Each of the six wheels of a recovery semi-trailer hangs on an arm that swings on a 60 mm pin lying across the trailer. The main girder holds the pin's inner end; this part holds the outer end and passes its load to an upright cross-plate, whose rear face stands 120 mm ahead of the pin's axis and runs well above and below it. The arm's bush ends 2 mm inboard of this part, the body's skirt begins 40 mm outboard of its inner face, with the pin's 8 mm head to fit between, and the tyre comes within 106 mm of the pin's axis. Wheel load, braking and cornering together put about 40 kN on it, in any direction square to the pin. It lives in salt spray. The maker needs 24 a year.

The load arrives 120 mm from the only place where I can weld, so this is a short bracket in bending. I cut it by laser from 20 mm S355 plate and stand it upright, fore and aft, with its depth in line with the load.

At the cross-plate it is 160 mm high, from 60 below the pin to 100 above. There 40 kN × 120 mm = 4.8 kNm over 85,300 mm³ gives 56 MPa, which leaves room for potholes. From that foot the edges run straight to a round eye of 55 mm radius. The eye stays 51 mm clear of the tyre. The pin presses on the hole with 40,000/(60 × 20) = 33 MPa.

The 20 mm thickness and the pin's head take up 28 of the 40 mm to the skirt. The hole is 60.3 mm and is bored in line with the girder's after welding, since the two must share one pin.

The part in OpenSCAD (millimetres):

```openscad
// Pivot hanger, drawn lying flat: the origin is on the pin's axis, X points ahead to the cross-plate and Y points up.

$fn = 180;

ARM_PIVOT = [620, 370];  // the pivot lies ahead of its wheel
ARM_PIN = 60;
HANGER_T = 20;
BULKHEAD_AHEAD = 740;
LUG_PLAY = 0.3;  // of a pin in the two lugs that hold it

ahead = BULKHEAD_AHEAD - ARM_PIVOT[0];

linear_extrude(height = HANGER_T)
    difference() {
        hull() {
            circle(r = 55);
            polygon([[0, 0], [ahead, -60], [ahead, 100]]);
        }
        circle(d = ARM_PIN + LUG_PLAY);
    }
```
